A rotating tool magazine is driven by a planetary reducer that hangs inside an upright square tube, 127 mm outside and 114.3 mm inside, with its shaft pointing up; this part closes the tube's top and carries the reducer. From the tube's axis, the reducer has a 68 mm spigot 8 mm high, a 90 mm body and four M6 threads, 16 mm deep, on an 80 mm circle, and it brings up to 120 N m and six 5 kg tools at 150 mm radius. The tube is welded to a machine bed that is stress-relieved later, the shaft must then stand upright and in its true place, and 60 are needed a year.

The reducer's own bearings carry the magazine, so this plate only has to hold the reducer true and stiffly. It is a 127 mm square of S235 flat, the size of the tube, so it welds all round to the walls.

At 12.7 mm, or 10.7 mm over the seat in its underside, it is thicker than the 8 mm spigot is long, and M6 x 25 screws from above get 25 - 10.7 = 14.3 mm of thread in the reducer. At 120 N m each of the four carries 120 / (4 x 0.04) = 750 N sideways.

Welding and stress relief would pull a finished bore out of place. The hole is therefore only roughed out at first, and bored to 68 mm on the finished bed. Its lower mouth opens to 69 mm, to lead the spigot in from below.

The bore only places the shaft; what holds it upright is the underside, which the reducer is drawn up against. On a face left as it comes from welding and stress relief, each 0.1 mm of slope across the 90 mm body would lift or drop a tool at 150 mm radius by 0.1 / 90 x 150 = 0.17 mm. The underside therefore has a seat 94 mm wide and 2 mm deep, milled true on the finished bed. At 1 mm deep, nothing would be left to mill if the plate came out 1 mm high; at 2 mm, 1 mm is left. The tube's designer is asked to cut the tube 2 mm shorter at its top, which keeps the reducer's height. On the finished bed the hole is bored first. A 60 mm T-slot cutter with a 30 mm neck, let down through the bore, then mills this seat; its neck swings out to (94 - 60) / 2 + 15 = 32 mm from the axis, inside the bore's 34 mm. The lead-in and the four screw holes follow, all in the same setting. If the plate comes out 1 mm low, the seat gets 3 mm deep. That leaves 9.7 mm of plate over it, still more than the spigot's 8 mm, and the screws take 15.3 mm of the 16 mm threads.

CAD program (CadQuery, mm):

```python
"""Magazine plate."""

import cadquery as cq

THIN_PLATE = 12.7
CLEAR = {3: 3.4, 4: 4.5, 5: 5.5, 6: 6.6, 8: 9, 12: 13.5}
REDUCER_SPIGOT = 68
REDUCER_BOLT_R = 40
SEAT_D, SEAT_DEPTH = 94, 2  # for the reducer's 90 mm body; milled on the finished bed, in one setting with the bore
MAGAZINE_POST = 127

plate = (
    cq.Workplane("XY")
    .box(MAGAZINE_POST, MAGAZINE_POST, THIN_PLATE, centered=(True, True, False))
    .faces("<Z")
    .workplane()
    .hole(SEAT_D, SEAT_DEPTH)
    .faces("<Z")
    .workplane(offset=-SEAT_DEPTH)
    .cskHole(REDUCER_SPIGOT, REDUCER_SPIGOT + 1, 90)
    .faces(">Z")
    .workplane()
    .polarArray(REDUCER_BOLT_R, 45, 360, 4)
    .hole(CLEAR[6])
)

result = plate
```
